This plate fixes a tool holder to a diamond lathe's slide and is the pivot on which the holder is aligned; 25 are needed a year. Heights count from the slide, which has four M8 threads on a 70 mm circle at 45° and a 10 mm centring pin less than 8 mm high; the bolts go in from above, before a foot with a recess of Ø90, 13.7 high, comes down over them. A block 77 × 53 mm turns on the plate with its underside at 12 and its Ø24 bore open up to 32.4, and is locked by a shoe that pushes sideways with 9 kN through a hollow 45° cone, from radius 8.5 at height 24 to 12.2 at 27.7 (straight at 8.5 below that, down to 18), which must pull the block down with 6 kN and hold 49 N m.

The shoe needs an overhang to pull against, and the block needs a true pivot and a flat seat. I turn plate and pivot as one piece, so no joint lies between them. Stainless 420 can be induction hardened where the block turns, and is then ground flat and parallel.

The plate is Ø89 × 12. Counterbores 8.2 deep sink the M8 heads and leave 3.8 mm under them. A relief of Ø44, 0.3 deep, makes the block bear further out, where friction has more lever.

The pivot is Ø23.97 and ends at 32. Its Ø16 neck clears the shoe by 0.5 mm, then widens at 45° from height 23.5. Above the cone a 1.5 mm land passes the side thrust to the block's bore. A 3 mm lead-in finds the bore and pushes a loose shoe aside. The pivot's inside corners have 0.5 mm radii against quenching cracks.

The part in build123d (millimetres):

```python
"""Adapter plate."""

from build123d import *

EDGE = 0.5  # chamfer on the edges of the plate's rim
ADAPTER_D, ADAPTER_T, ADAPTER_RELIEF_D, ADAPTER_RELIEF = 89, 12, 44, 0.3
BASE_PCD, BASE_M, BASE_HEAD_D, BASE_HEAD_DEPTH = 70, 8, 14.5, 8.2
BASE_ANGLES = (45, 135, 225, 315)
CENTRE_PIN_D, CENTRE_PIN_DEPTH = 10, 8  # H7, for the slide's centring pin
PIVOT_BORE, PIVOT_TOP, PIVOT_LEAD = 24, 32, 3  # the land between cone and lead-in bears the lock's side thrust on the swivel's bore
PIVOT_D = PIVOT_BORE - 0.03
NECK_D, NECK_LOW, NECK_HIGH = 16, 17.5, 23.5  # the pivot widens at 45 degrees above its neck
QUENCH_R = 0.5  # inside corners of what is hardened
CLEAR = {1.6: 1.9, 3: 3.4, 4: 4.5, 8: 9}
UP = (Align.CENTER, Align.CENTER, Align.MIN)

rim, pivot, neck, floor = ADAPTER_D / 2, PIVOT_D / 2, NECK_D / 2, ADAPTER_T - ADAPTER_RELIEF
with BuildPart() as plate:
    with BuildSketch(Plane.XZ) as section:
        Polygon((0, 0), (rim - EDGE, 0), (rim, EDGE), (rim, ADAPTER_T - EDGE), (rim - EDGE, ADAPTER_T), (ADAPTER_RELIEF_D / 2, ADAPTER_T),
                (ADAPTER_RELIEF_D / 2, floor), (pivot, floor), (pivot, NECK_LOW), (neck, NECK_LOW), (neck, NECK_HIGH), (pivot, NECK_HIGH + pivot - neck),
                (pivot, PIVOT_TOP - PIVOT_LEAD), (pivot - PIVOT_LEAD, PIVOT_TOP), (0, PIVOT_TOP), align=None)
        fillet(section.vertices().filter_by(lambda v: v.X == neck or (v.X, v.Y) == (pivot, floor)), QUENCH_R)
    revolve(axis=Axis.Z)
    with Locations((0, 0, ADAPTER_T)):
        with PolarLocations(BASE_PCD / 2, len(BASE_ANGLES), BASE_ANGLES[0]):
            CounterBoreHole(CLEAR[BASE_M] / 2, BASE_HEAD_D / 2, BASE_HEAD_DEPTH)
    Cylinder(CENTRE_PIN_D / 2, CENTRE_PIN_DEPTH, align=UP, mode=Mode.SUBTRACT)

result = plate.part
```
